- Joint in a bench tool grinder's head: it tilts on a bracket and carries the upright swivel axis. 1,000 a year.
- Datum: the tilt axis at the bracket's flat rear face; x right, y forward, z up.
- Bracket: flat face, 60 mm wide, with a 26 mm bore 7 mm deep. Its top is round, 30 mm from the tilt axis. An arc slot, 5.2 mm wide at 22 mm radius, limits tilt to 44 and 26 degrees.
- Draw bolt: 8 mm, on the tilt axis, head seated at y = -29. It pulls 3,100 N against 7 N m of tilting load.
- Swivel arm: turns 90 degrees on a 16 mm steel pivot at x = 15, y = -19. It rests at z = 36; a spring pulls from z = -31 with 590 N. An M8 clamp meets the pivot at z = 16. A 6 mm press-in oiler feeds the pivot at the same height.
- Two 8 mm stop pins, 25.3 mm from the pivot, at 220 and 345 degrees from x.
- Both angles are read here, on 1 mm plates. Oil and grit.

Two axes at right angles cross 15 mm apart in one piece, with a disc, a column and a flange. Grey iron, sand cast with a core under the flange, gives that shape at 1,000 a year, and the steel pivot can run in it without a bush.

- **Tilt face:** 60 mm across round a 25.96 mm spigot. At a mean radius of 21.5 mm and friction of 0.15, 3,100 N holds 10 N m against the 7 N m needed. A hole 22 mm above the axis takes the pin for the arc slot.
- **Column:** the pivot bore is 67 mm long, from the arm's seat to the spring, which steadies the arm. The wall is 6 mm at the foot, and 3 mm of iron remains between this bore and the bolt's hole.
- **Flange:** 67 mm across and 10 mm thick, but hollowed to 5 mm where it reaches over the bracket's round top. It leaves 4.2 mm outside the stop pins' holes, which have M4 lock screws from the rim.
- **Reading:** lands milled 1.5 mm under the cast surfaces give the angle plates a true seat.

CAD program (FreeCAD, mm):

```python
"""Tilt mount.

The origin is on the tilt axis, 22 mm in front of the bracket's rear face: y is 22 less here than from that face.
"""

import FreeCAD as App
import Part
from FreeCAD import Vector
from math import cos, radians, sin, tan

PITCH = {2: 0.4, 3: 0.5, 4: 0.7, 5: 0.8, 6: 1, 8: 1.25, 10: 1.5, 16: 1.5}
RUN = 0.04
BONDED = 0.02
REAMED_OUT = 0.3
REAMER_ROOM = 1
OILER_D = 6
OIL_WAY_D = 2.5
CAST_R = 3
LAND_DEPTH = 1.5
LAND_CUT_W = 6
BRACKET_R = 30
BRACKET_HALF = 22
TILT_SPIGOT_D = 26
TILT_SPIGOT_L = 6
TILT_PIN_R = 22
TILT_PIN_D = 5
DISC_Y = -31.5
TILT_BOSS_Y = -51
TILT_BOSS_D = 19
SPOT_FACE_D = 20
PIVOT_X = 15
PIVOT_Y = -41
PIVOT_D = 16
PIVOT_OIL_ANGLE, PIVOT_OIL_R, PIVOT_OIL_Z = -35, 16.5, 16
COLUMN_R, COLUMN_Z, PIVOT_TAIL_Z, FLANGE_R, FLANGE_Z = (13.5, 16.5), -31, -43.5, 33.5, (26, 36)
SWIVEL_CLAMP_ANGLE, SWIVEL_CLAMP_Z, SWIVEL_CLAMP_R, SWIVEL_BOSS_D = 17, 16, 25, 15
STOP_PIN_ANGLES = (220, 345)
STOP_PIN_R = 25.3
READING_ANGLES = (274, 295)
READING_SPAN = 31
TILT_LAND_SPAN = 102
TILT_LAND_W = 8
X, Y, Z = Vector(1, 0, 0), Vector(0, 1, 0), Vector(0, 0, 1)
FLANGE_MID = sum(FLANGE_Z) / 2
READING_ANGLE = sum(READING_ANGLES) / 2
TILT_LAND_R = BRACKET_R - LAND_DEPTH
READING_R = FLANGE_R - LAND_DEPTH
TILT_LAND_ENDS = [180 + side * TILT_LAND_SPAN / 2 for side in (-1, 1)]
READING_LAND_ENDS = [READING_ANGLE + side * (READING_SPAN + 1) / 2 for side in (-1, 1)]


def polar(radius, angle, about=Vector(0, 0, 0)):
    return about + Vector(radius * cos(radians(angle)), radius * sin(radians(angle)), 0)


def rounded(points, i, radius):
    """A face on these points, with corner i rounded."""
    corner = points[i]
    before = (points[i - 1] - corner).normalize()
    after = (points[(i + 1) % len(points)] - corner).normalize()
    half = before.getAngle(after) / 2
    start = corner + before * (radius / tan(half))
    end = corner + after * (radius / tan(half))
    middle = corner + (before + after).normalize() * (radius / sin(half) - radius)
    lines = Part.makePolygon([end] + points[i + 1:] + points[:i] + [start])
    return Part.Face(Part.Wire(lines.Edges + [Part.Arc(start, middle, end).toShape()]))


def drill(d, at, along, depth):
    return Part.makeCylinder(d / 2, depth, at, along)


def tap(d, at, along, depth):
    """A blind thread, and its core hole three pitches deeper."""
    return [drill(d, at, along, depth), drill(round(d - PITCH[d], 1), at, along, depth + 3 * PITCH[d])]


def ream(d, at, along, depth):
    """A blind reamed hole, and the drilled one under it."""
    return [drill(d, at, along, depth), drill(round(d - REAMED_OUT, 1), at, along, depth + REAMER_ROOM)]


def arc_slot(width, radius, ends, placement, depth):
    """Round the placement's origin between two angles, and sunk under its XY plane."""
    a, b = ends
    inner, outer = radius - width / 2, radius + width / 2
    edges = [
        Part.Arc(polar(outer, a), polar(outer, (a + b) / 2), polar(outer, b)).toShape(),
        Part.Arc(polar(outer, b), polar(width / 2, b + 90, polar(radius, b)), polar(inner, b)).toShape(),
        Part.Arc(polar(inner, b), polar(inner, (a + b) / 2), polar(inner, a)).toShape(),
        Part.Arc(polar(inner, a), polar(width / 2, a - 90, polar(radius, a)), polar(outer, a)).toShape(),
    ]
    slot = Part.Face(Part.Wire(edges)).extrude(Vector(0, 0, -depth))
    return slot.transformed(placement.toMatrix())


def tilt_mount_casting():
    """Parted at the tilt axis, with a core round the column under the flange."""
    (under, top), face = FLANGE_Z, -BRACKET_HALF
    spigot = (TILT_SPIGOT_D - RUN) / 2
    root = (COLUMN_R[1] - 0.5, under)

    # the column, blended into the coned back of the disc
    column = Part.makeCone(*COLUMN_R, top - PIVOT_TAIL_Z, Vector(PIVOT_X, PIVOT_Y, PIVOT_TAIL_Z))
    disc = rounded([Vector(0, TILT_BOSS_Y, 0), Vector(BRACKET_R, DISC_Y, 0), Vector(BRACKET_R, 0, 0), Vector(0, 0, 0)], 1, CAST_R)
    mount = column.fuse(disc.revolve(Vector(0, 0, 0), Y, 360))
    # only the seam between column and disc is a free curve
    mount = mount.makeFillet(CAST_R, [e for e in mount.Edges if isinstance(e.Curve, Part.BSplineCurve)])
    size = 4 * BRACKET_R
    mount = mount.cut(Part.makeBox(size, size, size, Vector(-size / 2, -size, COLUMN_Z - size)))

    beyond = Part.makeCylinder(2 * BRACKET_R, BRACKET_HALF, Vector(0, face, 0), Y)
    beyond = beyond.cut(Part.makeCylinder(spigot, TILT_SPIGOT_L, Vector(0, face, 0), Y))
    mount = mount.cut(beyond)

    on_cone = [Vector(r, TILT_BOSS_Y + 0.2 + (DISC_Y - TILT_BOSS_Y) * r / BRACKET_R, 0) for r in (TILT_BOSS_D / 2, TILT_BOSS_D)]
    bolt_boss = rounded([Vector(0, TILT_BOSS_Y - 1, 0), Vector(TILT_BOSS_D / 2, TILT_BOSS_Y, 0), *on_cone, Vector(0, DISC_Y, 0)], 2, CAST_R + 1)
    mount = mount.fuse(bolt_boss.revolve(Vector(0, 0, 0), Y, 360))

    outline = [(0, 0), (root[0] - 1, 0), root, (FLANGE_R, under), (FLANGE_R, top), (0, top)]
    flange = rounded([Vector(PIVOT_X + r, PIVOT_Y, z) for r, z in outline], 2, CAST_R + 1)
    mount = mount.fuse(flange.revolve(Vector(PIVOT_X, PIVOT_Y, 0), Z, 360))

    clamp_boss = Part.makeCylinder(SWIVEL_BOSS_D / 2, SWIVEL_CLAMP_R, Vector(PIVOT_X, PIVOT_Y, SWIVEL_CLAMP_Z), polar(1, SWIVEL_CLAMP_ANGLE))
    return mount.fuse(clamp_boss)


pivot, (under, top) = Vector(PIVOT_X, PIVOT_Y, 0), FLANGE_Z
mount = tilt_mount_casting()

# the flange clears the bracket
clearance = Part.makeCylinder(BRACKET_R + 1, BRACKET_HALF, Vector(0, -BRACKET_HALF, 0), Y)
clearance = clearance.cut(Part.makeCylinder((TILT_SPIGOT_D - RUN) / 2, BRACKET_HALF, Vector(0, -BRACKET_HALF, 0), Y))

cuts = [
    clearance,
    drill(8, Vector(0, 0, 0), -Y, -TILT_BOSS_Y),
    drill(SPOT_FACE_D, Vector(0, TILT_BOSS_Y, 0), -Y, 10),
    *ream(TILT_PIN_D + BONDED, Vector(0, -BRACKET_HALF, TILT_PIN_R), -Y, 6),
    drill(PIVOT_D, pivot + Z * COLUMN_Z, Z, top - COLUMN_Z),
    drill(8, pivot + Z * SWIVEL_CLAMP_Z, polar(1, SWIVEL_CLAMP_ANGLE), SWIVEL_CLAMP_R),
]

# the oiler's seat, its drill point and the oil way
seat = polar(PIVOT_OIL_R - OILER_D, PIVOT_OIL_ANGLE, pivot + Z * PIVOT_OIL_Z)
inward = polar(-1, PIVOT_OIL_ANGLE)
cuts += [
    drill(OILER_D, seat, -inward, OILER_D),
    Part.makeCone(OILER_D / 2, 0, OILER_D / 2 / tan(radians(118 / 2)), seat, inward),
    drill(OIL_WAY_D, seat, inward, OILER_D),
]

for angle in STOP_PIN_ANGLES:
    cuts.append(drill(8, polar(STOP_PIN_R, angle, pivot + Z * under), Z, top - under))
    cuts.append(drill(4, polar(STOP_PIN_R, angle, pivot + Z * FLANGE_MID), polar(1, angle), 12))

# lands for the tilt scale and the reading plate
tilt_land = App.Placement(Vector(0, -BRACKET_HALF - TILT_LAND_W, 0), App.Rotation(X, 90))
reading_land = App.Placement(pivot + Z * top, App.Rotation())
cuts.append(arc_slot(LAND_CUT_W, TILT_LAND_R + LAND_CUT_W / 2, TILT_LAND_ENDS, tilt_land, TILT_LAND_W))
cuts.append(arc_slot(LAND_CUT_W, READING_R + LAND_CUT_W / 2, READING_LAND_ENDS, reading_land, top - under))
for angle in READING_ANGLES:
    cuts += tap(2, polar(READING_R, angle, pivot + Z * FLANGE_MID), polar(-1, angle), 4.5)

for tool in cuts:
    mount = mount.cut(tool)

result = mount.removeSplitter()
Part.show(result)
```
